At the top of a truck's sensor post, a steel tube of 45 outside and 39 inside, sits a sensor head. The piece between them is needed 200 times a year.

- Head: a flat 4 mm steel plate, 10 above the tube's end, held by four M5 screws from above on a 31 circle.
- Cables: three leads of 6, 4.5 and 4.5 mm come up the tube. A snap bush lines their way through plate and cap; it fits a 20 mm hole and grips 24 in total.
- Load: someone pushes the head with 200 N, 208 above the plate's underside.
- It is fixed to the tube for good and painted with it. A pedestal cover with a 48 mm hole slides over the post, so nothing may stand out beyond the tube.

The bush grips 24 mm and the head's plate takes 4, so the cap is 20 long: 10 above the tube's end and 10 inside it. The upper half is 45 in diameter, flush with the tube, so the pedestal slides over it. The lower half is a 38.5 spigot that centres the cap in the 39 bore for welding, with a small lead-in.

It is round with a 20 mm bore, so it is turned from bar. S235 is chosen over free-cutting steel because it is welded.

Four M5 holes are then tapped in a jig. On the 31 circle they leave 3 mm to the bore. The push makes 200 x 0.208 = 42 N m, which pulls the far screws with about 0.56 kN each if the plate tips on the cap's rim. The thread in the 10 mm above the spigot holds them easily.

CAD program (CadQuery, mm):

```python
"""Post cap."""

import cadquery as cq

POST_D = 45
POST_WALL = 3
POST_CAP_H, POST_CAP_IN, POST_BORE, POST_PCD = 10, 10, 20, 31


def turned(profile):
    """A body of revolution about z from its (diameter, z) corners."""
    return (
        cq.Workplane("XZ")
        .polyline([(d / 2, z) for d, z in profile])
        .close()
        .revolve(360, (0, 0, 0), (0, 1, 0))
    )


POST_CAP = [
    (POST_D - 2 * POST_WALL - 1.5, -POST_CAP_IN),
    (POST_D - 2 * POST_WALL - 0.5, 0.5 - POST_CAP_IN),
    (POST_D - 2 * POST_WALL - 0.5, 0),
    (POST_D, 0),
    (POST_D, POST_CAP_H),
]

cap = (
    turned([(POST_BORE, -POST_CAP_IN), *POST_CAP, (POST_BORE, POST_CAP_H)])
    .faces(">Z")
    .workplane(origin=(0, 0, 0))
    .polarArray(POST_PCD / 2, 45, 360, 4)
    .hole(2 * 2.5)
)

result = cap
```
